Where a drone's arm leaves the fuselage, a fairing covers the gap and keeps rain out.

All positions are on the arm's axis, x outward, with x = 0 at the fairing's outer end.
- The fuselage wall crosses the axis at x = -110.4. Its outward normal is turned 22.5 degrees toward -y and tilted 3 degrees up. The wall has a 50 mm hole there.
- A 40 mm tube runs through along x. At peak thrust it bends up by 2 to 3 mm at x = 0, and must not push on the fairing hard.
- A soft foam ring, 47 mm outside and 8 mm long, fills the space round the tube at the outer end.
- A 48 mm joint begins at x = 1.
- Loads: wind and rotor wash only. Water that gets in must run out.
- 80 a year; other arms need other angles.

The foot is skewed two ways and the nose is square to the arm, so each angle would need a mould of its own. At 80 a year in this version, printing in PA12 needs no tool, and the other angles come from the same geometry. Paint closes the surface.

The nose is 50 mm across, just over the joint behind it. Its 46 mm bore leaves 3 mm round the tube for that bending, and squeezes the 47 mm foam ring so that it seals.

From there the form swells to a 130 mm foot, and its sections turn gradually from square-on to the wall's angle. The hollow leaves a ring about 12 mm wide at the foot for bonding to the fuselage. The wall is about 2 mm along the middle and thicker near the foot. A 3 mm drain lies underneath, close to the fuselage.

CAD program (build123d, mm):

```python
"""Short cone left."""

import math
from build123d import *

FIRST_ARM = 22.5
ARM_Z = 988
DRAFT = 3
BELLY_Z = 906
BODY_X = 343
CONE_S, CONE_FOOT_R, CONE_WALL = 477, 65, 1.8
CONE_BORE = 46
DRAIN_D = 3
DRAIN_OUT = 6
CONE_ROWS = [(0.04, 59, 1), (0.12, 53, 0.95), (0.4, 43, 0.6), (0.7, 34, 0.3), (1, 25, 0)]  # share of the length, radius, share of the wall's skew
UNDER = (Align.CENTER, Align.CENTER, Align.MAX)
CUT = Mode.SUBTRACT
SLOPE = math.tan(math.radians(DRAFT))


def polar(radius, angle):
    return radius * math.cos(math.radians(angle)), radius * math.sin(math.radians(angle))


def along(x, length, d):
    """A round cutter on the x axis, from x."""
    return Solid.make_cylinder(d / 2, length, Plane.YZ.offset(x))


ARM_UP = ARM_Z - BELLY_Z
half = BODY_X
skew = -FIRST_ARM

length = CONE_S - (half - ARM_UP * SLOPE) / math.cos(math.radians(skew))

def station(share, lean, back=0.0):
    normal = Vector(*polar(1, skew * lean), SLOPE * lean)
    return Plane((-length * (1 - share), 0, 0), x_dir=Vector(0, 0, 1).cross(normal), z_dir=normal).offset(back)

rim = 1.2
with BuildPart() as cone:
    for place, radius in [(station(0, 1, rim), CONE_FOOT_R)] + [(station(share, lean), r) for share, r, lean in CONE_ROWS]:
        with BuildSketch(place):
            Circle(radius)
    loft()
    with BuildSketch(station(0, 1)):
        Circle(CONE_FOOT_R)
    extrude(amount=rim)
    for place, radius in ((station(0, 1, -1), 54.5 - CONE_WALL), (station(0.85, 0.15), 29.5 - CONE_WALL)):
        with BuildSketch(place):
            Circle(radius)
    loft(mode=CUT)
    add(along(-length, 2 * length, CONE_BORE), mode=CUT)
    with Locations((DRAIN_OUT - length, 0, 0)):
        Cylinder(DRAIN_D / 2, 2 * CONE_FOOT_R, align=UNDER, mode=CUT)

result = cone.part
```
